This is the vertical arm of a take-out robot, which dives into an open mould and carries its valves with it.

Datum: x = 0 is the face under the rack, y = 0 the arm's middle plane.

- Two 15 mm profile rails, 1,730 long, sit on opposite faces 80 mm apart, centred on x = 32, with M4 screws every 60 mm. The front one sets the line.
- The rack, 20 × 20, lies from y = -35 to -15, with M5 screws every 125 mm.
- Travel is 1,400 mm plus 28 at each end, through guide blocks that span 262 mm.
- Valves, a board and a clamp for their lines, up to 60 mm wide, are fixed to a surface at x = 50 and face away from the rack. A sheet duct laps over both sides from x = 56; a collar and the cable chain's shield follow above it.
- On the back face, a switch cam 12 mm wide sits at x = 7, and an 8 mm pin locks the arm at x = 10.
- A stop plate closes the top and a wrist the bottom; a buffer can pull either off with 7.5 kN, which acts beside the profile, at x = -13 and y = 57.
- The rack pushes with up to 1,555 N. 8 kg hang 1.8 m below the guides.
- 150 a year.

Travel, overrun and block span add up to 1,718 mm, so the profile is 1,732 long. That makes 260 m a year of one section, enough for an extrusion die in 6063-T6.

The section is 75 × 80. On the rack side it is a closed box, which resists twist. On the other side it is a channel 66 wide and 25 deep, whose floor at x = 50 takes valves and board.

Metal goes where threads need it: 7 mm under the rails for M4, 10 mm under the rack's screws for M5, and only 4 mm in the rest of that wall. Four bosses of 12 mm run the whole length, so the end plates screw straight into the profile with M6. A ridge 2 mm high gives the front rail its shoulder. Rail and rack seats are milled, since an extrusion isn't straight enough for them. The channel's sides also have shallow grooves.

CAD program (FreeCAD, mm):

```python
"""Arm profile."""

import math
import FreeCAD as App
import Part
from FreeCAD import Vector

UP, DOWN, LEFT, RIGHT = Vector(0, 0, 1), Vector(0, 0, -1), Vector(-1, 0, 0), Vector(1, 0, 0)
FRONT, BACK = Vector(0, -1, 0), Vector(0, 1, 0)
VERTICAL_RANGE = (-1300, 100)
PITCH = {3: 0.5, 4: 0.7, 5: 0.8, 6: 1, 8: 1.25, 12: 1.75}
TAP_DRILL = {3: 2.5, 4: 3.3, 5: 4.2, 6: 5, 8: 6.8, 12: 10.2}
EDGE_BREAK = 0.25  # brushed on the sawn ends
LOCK_HOLE_D = 8.5  # for the 8 mm pin that locks the arm, for hoisting the robot and for work on the arm's drive
SENSOR_GAP = 2
CAM_L = 70
CAM_T = 5
CAM_PITCH = 50
CAM_OVERRUN = 10


class Guide:
    """A profile rail and its ball block."""

    def __init__(self, width, height, screw, sink):
        self.width = width
        self.height = height
        self.screw = screw
        self.sink = sink


GUIDE_15 = Guide(15, 15, 4, 5.3)
RAIL_PITCH = 60
MODULE = 2
PINION_TEETH = 22
TOOTH_PITCH, PINION_R = math.pi * MODULE, MODULE * PINION_TEETH / 2
PINION_HUB_L = 13
PINION_FACE = 22
PINION_L = PINION_HUB_L + PINION_FACE
RACK_SIDE, RACK_HOLE_Y, RACK_HOLE_PITCH, RACK_SINK = 20, 8, 125, 5.5
RACK_LINE = RACK_SIDE - MODULE
SHAFT_SHOULDER = 5
DRIVE_REACH = SHAFT_SHOULDER + PINION_L + 1  # from the reducer's face to the rack's seat
RIDGE = (3, 2)
ARM_X, ARM_Y, ARM_Z, ARM_L, ARM_W, ARM_D = 1553, -950, 478, 1732, 75, 80
ARM_FLANGE, ARM_WALL, ARM_CORE, ARM_WEB, ARM_LAND = 7, 4, 50, 6, 10
ARM_PORTS, ARM_BOSS_D = [(21, -29), (21, 29), (41, -14), (41, 14)], 12
ARM_GROOVES, ARM_GROOVE = (58, 68), (3, 2)
ARM_FRONT, ARM_BACK, ARM_TOP, WEB_X = ARM_Y - ARM_D / 2, ARM_Y + ARM_D / 2, ARM_Z + ARM_L, ARM_X + ARM_CORE
VERTICAL_RAIL_L, VERTICAL_RAIL_X = 1730, ARM_X + 32
VERTICAL_AXIS = Vector(ARM_X - DRIVE_REACH, -945, 597)
VERTICAL_TEETH, VERTICAL_MESH = 234, 22
TOP_STOP_T = 15
DUCT_T = 1.5
DUCT_TOP = 1604
DUCT_SCREW_X = 1616
DUCT_SLOT_Z = 796
COLLAR_H = 18
SHIELD_H = 254
SHIELD_T = 2
BOARD_Z = 985
BOARD_HOLES = (120, 48)
BOARD_POST = 8
ISLAND, EJECTOR, EJECTOR_Z = (36, 56, 196), (18, 20, 56), 630
CLAMP, CLAMP_Z, CLAMP_EAR_Y = (72, 60, 14), 579, -25  # grips the lines where they leave the duct


def frame(at, z=UP, x=None):
    """A place at a point, with its own z, and x if that matters."""
    x = x or (RIGHT if abs(z.x) < 0.9 else BACK)
    return App.Placement(at, App.Rotation(x, z.cross(x), z, "ZXY"))


def row(length, pitch, margin=7):
    """Evenly spaced stations about the middle of a length."""
    count = int((length - 2 * margin) // pitch) + 1
    return [(k - (count - 1) / 2) * pitch for k in range(count)]


def grid(x, y):
    return [(u * x / 2, v * y / 2) for u in (-1, 1) for v in (-1, 1)]


def points(places, spots, z=0):
    """Spots on each place, z above it."""
    return [place.multVec(Vector(x, y, z)) for place in places for x, y in spots]


def rack_place(axis, out, teeth_way, mesh):
    along = teeth_way.cross(out)
    return frame(axis - out * DRIVE_REACH - teeth_way * (PINION_R + RACK_LINE) - along * (mesh * TOOTH_PITCH), out, along)


ARM_AT = Vector(ARM_X, ARM_Y, ARM_Z)
VERTICAL_RACK = rack_place(VERTICAL_AXIS, LEFT, BACK, VERTICAL_MESH)
ARM_FACES = [(ARM_FRONT, FRONT), (ARM_BACK, BACK)]
VERTICAL_RAILS = [frame(Vector(VERTICAL_RAIL_X, y, ARM_Z + ARM_L / 2), way, UP) for y, way in ARM_FACES]
VERTICAL_LOCK = Vector(ARM_X + 10, ARM_BACK, 788)
VERTICAL_SENSORS = [Vector(ARM_X + 7, ARM_BACK + CAM_T + SENSOR_GAP, z) for z in (756, 728)]  # arm up, reference
CAM_INSET = CAM_L / 2 - CAM_OVERRUN
ARM_CAM = frame(Vector(VERTICAL_SENSORS[1].x, ARM_BACK, VERTICAL_SENSORS[1].z - VERTICAL_RANGE[1] + CAM_INSET), BACK, UP)  # with the arm at the top it covers both switches
BOARD_PLACE = frame(Vector(WEB_X + BOARD_POST, ARM_Y, BOARD_Z), RIGHT, UP)


class Screws:
    """A set of like screws. grip: from the seat to the thread; way: where the heads look."""

    def __init__(self, d, length, grip, way, seats):
        self.d = d
        self.length = length
        self.grip = grip
        self.way = way
        self.seats = seats


def outward(place):
    way = place.Rotation.multVec(UP)
    return Vector(round(way.x, 9), round(way.y, 9), round(way.z, 9))


def rail_screws(guide, length, places, screw_length):
    grip = guide.height - guide.sink
    return Screws(guide.screw, screw_length, grip, outward(places[0]), points(places, [(x, 0) for x in row(length, RAIL_PITCH)], grip))


def rack_screws(place, teeth):
    """Their holes' play sets the mesh."""
    length, grip = teeth * TOOTH_PITCH, RACK_SIDE - RACK_SINK
    return Screws(5, 25, grip, outward(place), points([place], [(length / 2 + x, RACK_HOLE_Y) for x in row(length, RACK_HOLE_PITCH, 20)], grip))


def cam_screws(place):
    return Screws(4, 12, CAM_T, outward(place), points([place], [(x, 0) for x in row(CAM_L, CAM_PITCH)], CAM_T))


VERTICAL_RAIL_SCREWS = [rail_screws(GUIDE_15, VERTICAL_RAIL_L, [rail], 16) for rail in VERTICAL_RAILS]
VERTICAL_RACK_SCREWS, ARM_CAM_SCREWS = rack_screws(VERTICAL_RACK, VERTICAL_TEETH), cam_screws(ARM_CAM)
TOP_STOP_SCREWS = Screws(6, 35, TOP_STOP_T, UP, points([frame(Vector(ARM_X, ARM_Y, ARM_TOP))], ARM_PORTS, TOP_STOP_T))
HEAD_SCREWS = Screws(6, 25, 11, DOWN, points([frame(ARM_AT)], ARM_PORTS, -11))
DUCT_SCREWS = [Screws(4, 8, DUCT_T, way, [Vector(DUCT_SCREW_X, y + DUCT_T * way.y, z) for z in (630, 1030, 1540)]) for y, way in ARM_FACES]
COLLAR_SCREWS = [Screws(4, 8, SHIELD_T, way, [Vector(DUCT_SCREW_X, y + SHIELD_T * way.y, DUCT_TOP + COLLAR_H / 2)]) for y, way in ARM_FACES]
SHIELD_SCREWS = Screws(4, 8, SHIELD_T, FRONT, [Vector(DUCT_SCREW_X, ARM_FRONT - SHIELD_T, DUCT_TOP + COLLAR_H + z) for z in (14, SHIELD_H / 2, SHIELD_H - 14)])
BOARD_POSTS = Screws(3, 6, 0, RIGHT, points([BOARD_PLACE], grid(*BOARD_HOLES), -BOARD_POST))
ISLAND_AT, EJECTOR_AT = Vector(WEB_X, ARM_Y, DUCT_SLOT_Z), Vector(WEB_X, ARM_Y, EJECTOR_Z)
ISLAND_SCREWS = Screws(4, 12, 5, RIGHT, [ISLAND_AT + Vector(5, 0, s * (ISLAND[2] / 2 + 7)) for s in (-1, 1)])
CLAMP_AT = Vector(WEB_X, ARM_Y, CLAMP_Z)
CLAMP_SCREWS = Screws(4, 12, 5, RIGHT, [CLAMP_AT + Vector(5, CLAMP_EAR_Y, s * (CLAMP[2] / 2 + 7)) for s in (-1, 1)])
EJECTOR_SCREWS = Screws(4, 25, EJECTOR[0], RIGHT, [EJECTOR_AT + Vector(EJECTOR[0], 0, s * 16) for s in (-1, 1)])


def rods(spots, way, d, span):
    """Cylinders from span[0] to span[1] along the way from each spot."""
    return [Part.makeCylinder(d / 2, abs(span[1] - span[0]), spot + way * min(span), way) for spot in spots]


def thread_depth(screws):
    return math.ceil(screws.length - screws.grip + 1.5 * PITCH[screws.d])


def tap(origin, *sets, through=0):
    """Tapped holes: blind, or through so thick a wall."""
    holes = []
    for screws in sets:
        top = -screws.grip
        thread = top - (through + 0.5 if through else thread_depth(screws))
        holes += rods([seat - origin for seat in screws.seats], screws.way, screws.d, (top + 0.5, thread))
    return holes


def outline(corners, radius):
    """A polygon as long as the arm, its corners rounded."""
    corners = [Vector(x, y, 0) for x, y in corners]
    shape = Part.Face(Part.makePolygon(corners + corners[:1])).extrude(UP * ARM_L)
    return shape.makeFillet(radius, [e for e in shape.Edges if e.BoundBox.ZLength > ARM_L / 2])


def arm_bar():
    y, web, rack_y = ARM_D / 2 - ARM_FLANGE, ARM_CORE - ARM_WEB, VERTICAL_RACK_SCREWS.seats[0].y - ARM_Y
    ridge = VERTICAL_RAIL_X - ARM_X + GUIDE_15.width / 2 + RIDGE[0] / 2
    bar = outline([(0, -ARM_D / 2), (ARM_W, -ARM_D / 2), (ARM_W, ARM_D / 2), (0, ARM_D / 2)], 2)
    # the front rail's shoulder
    bar = bar.fuse(Part.makeBox(RIDGE[0], 2 * RIDGE[1], ARM_L, Vector(ridge - RIDGE[0] / 2, -ARM_D / 2 - RIDGE[1], 0)))
    bar = bar.cut(outline([(ARM_LAND, -y), (web, -y), (web, y), (ARM_WALL, y), (ARM_WALL, rack_y + 7), (ARM_LAND, rack_y + 7)], 1))
    bar = bar.cut(outline([(ARM_CORE, -y), (2 * ARM_W, -y), (2 * ARM_W, y), (ARM_CORE, y)], 2))
    bar = bar.cut([
        Part.makeBox(ARM_GROOVE[0], 2 * ARM_GROOVE[1], ARM_L, Vector(x - ARM_GROOVE[0] / 2, s * y - ARM_GROOVE[1], 0))
        for x in ARM_GROOVES for s in (-1, 1)
    ])
    ports = [Vector(x, y, 0) for x, y in ARM_PORTS]
    bar = bar.fuse(rods(ports, UP, ARM_BOSS_D, (0, ARM_L))).removeSplitter()
    return bar.cut(rods(ports, UP, TAP_DRILL[6], (0, ARM_L)))


arm = arm_bar()
ends = [face for face in arm.Faces if face.BoundBox.ZLength < 0.01]
arm = arm.makeChamfer(EDGE_BREAK, [edge for end in ends for edge in end.OuterWire.Edges])
holes = tap(ARM_AT, *VERTICAL_RAIL_SCREWS, ARM_CAM_SCREWS, *DUCT_SCREWS, *COLLAR_SCREWS, SHIELD_SCREWS, through=ARM_FLANGE)
holes += tap(ARM_AT, VERTICAL_RACK_SCREWS, through=ARM_LAND)
holes += tap(ARM_AT, BOARD_POSTS, ISLAND_SCREWS, EJECTOR_SCREWS, CLAMP_SCREWS, through=ARM_WEB)
holes += tap(ARM_AT, TOP_STOP_SCREWS, HEAD_SCREWS)
holes += rods([VERTICAL_LOCK - ARM_AT], FRONT, LOCK_HOLE_D, (0, ARM_FLANGE))

result = arm.cut(holes)
Part.show(result)
```
